Where a scissor arm meets the lifting plate of a fork, this pin joins them. Count from the arm's outer face, which another arm passes at about 1 mm, so nothing may stand out. The arm is 14 mm thick and has a plain bush of 20 mm bore from 2 to 14 mm. After a gap of 0.5 mm comes the plate's lug, 18 mm thick, with a reamed bore of 16 mm, chamfered 0.6 mm at the mouth that faces the arm. A ball screw lies behind it and leaves 40 mm in all. Up to 5 kN presses across the pin while the arm swings slowly through some 60°. It is fitted from the arm's side and must be drawn out the same way for repair. Yearly need: 1,600.

The two bores set two diameters: a journal of 19.98 mm in the bush and a seat of 16.03 mm pressed into the lug. The step between them, at 14.5 mm, stops on the lug's face. That sets the depth without a head, so the outer end lies flush with the arm. Behind the lug a groove for a 16 mm circlip stops the pin from working back; total length is 37 mm.

The journal's edge at the step reaches the bush when the seat is already 10 mm into the lug. If it were sharp, the press would drive it into the bush's end or score its bore. So that edge has a chamfer of 0.5 mm; it ends where the bush ends, and leaves the step a ring about 0.9 mm wide to stop on the lug. The seat lies 2 mm clear of the bush all round and doesn't centre it, so the arm is held in line to within 0.5 mm until the journal has entered.

The bush's middle is 6.5 mm from the lug, so 5 kN gives 32.5 N m. On 16 mm with the 9 mm puller hole through it that is 90 MPa. A 0.5 mm fillet eases the step.

I turn it from 16MnCr5, and case-harden and grind it, with the hard layer on the journal only. The M8 puller thread must therefore lie deeper, in the soft seat: a clear 9 mm hole runs 16 mm in, and the thread follows to 28 mm.

The part in build123d (millimetres):

```python
"""Top pin. Along Z from its outer end; its shoulder stops on the lug, and a circlip behind the lug keeps it there."""

import math
from build123d import *

UP = (0, 0, 1)
PITCH = {3: 0.5, 4: 0.7, 5: 0.8, 6: 1, 8: 1.25, 10: 1.5, 12: 1.75}
CHAMFER = 1
ARM_T = 14
TOP_PIN_D = 20
LUG_T = 18
PIN_FILLET = 0.5
JOURNAL_LEAD = 0.5  # no longer than the gap to the lug, so that the bush bears on its full length
JOURNAL_PLAY = 0.02
CLIP_PLAY = 0.1
TOP_PIN_L, TOP_PIN_SEAT, TOP_PIN_PRESS, TOP_CLIP, LUG_GAP = 37, 16, 0.03, (15.2, 1, 3.7), 0.5
TOP_GROOVE = ARM_T + LUG_GAP + LUG_T + CLIP_PLAY
TOP_PULLER = (8, 28)
TOP_PULLER_WAY = (9, 16)
LOW = (Align.CENTER, Align.CENTER, Align.MIN)


def at(x, y, z, axis=UP, x_dir=None):
    """A place whose Z lies along axis."""
    return Plane((x, y, z), x_dir=x_dir, z_dir=axis).location


def area(u0, u1, v0, v1, radius=0, mode=Mode.ADD):
    """A rectangle between limits, in the open sketch."""
    with Locations(((u0 + u1) / 2, (v0 + v1) / 2)):
        if radius:
            RectangleRounded(abs(u1 - u0), abs(v1 - v0), radius, mode=mode)
        else:
            Rectangle(abs(u1 - u0), abs(v1 - v0), mode=mode)


def round_bar(d, z0, z1, spots=((0, 0),), mode=Mode.ADD):
    """Cylinders along Z, in the open part."""
    with Locations(*[(x, y, z0) for x, y in spots]):
        Cylinder(d / 2, z1 - z0, align=LOW, mode=mode)


def drill(spots, way, d, depth, point=False):
    """Holes from spots along way, in the open part; a blind one ends in the drill's point."""
    with Locations(*[at(*spot, way) for spot in spots]):
        Cylinder(d / 2, depth, align=LOW, mode=Mode.SUBTRACT)
        if point:
            with Locations((0, 0, depth)):
                Cone(d / 2, 0, d / 2 / math.tan(math.radians(59)), align=LOW, mode=Mode.SUBTRACT)


def tap(spots, way, d, depth):
    """Blind tapped holes, their cores drilled three pitches deeper."""
    drill(spots, way, d, depth)
    drill(spots, way, round(d - PITCH[d], 1), depth + 3 * PITCH[d], point=True)


def rim_at(builder, d, z):
    """The part's round edge of this diameter at this height."""
    return builder.edges().filter_by(GeomType.CIRCLE).filter_by(lambda e: abs(2 * e.radius - d) + abs(e.arc_center.Z - z) < 0.01)


shoulder = ARM_T + LUG_GAP
with BuildPart() as pin:
    round_bar(TOP_PIN_D - JOURNAL_PLAY, 0, shoulder)
    round_bar(TOP_PIN_SEAT + TOP_PIN_PRESS, shoulder, TOP_PIN_L)
    fillet(rim_at(pin, TOP_PIN_SEAT + TOP_PIN_PRESS, shoulder), PIN_FILLET)
    chamfer(rim_at(pin, TOP_PIN_D - JOURNAL_PLAY, shoulder), JOURNAL_LEAD)  # leads the journal into the bush
    chamfer(pin.edges().group_by(Axis.Z)[-1], CHAMFER)
    with BuildSketch(Plane.XZ):
        area(TOP_CLIP[0] / 2, TOP_PIN_D, TOP_GROOVE, TOP_GROOVE + TOP_CLIP[1] + CLIP_PLAY)
    revolve(axis=Axis.Z, mode=Mode.SUBTRACT)
    drill([(0, 0, 0)], UP, *TOP_PULLER_WAY, point=True)
    tap([(0, 0, 0)], UP, *TOP_PULLER)

result = pin.part
```
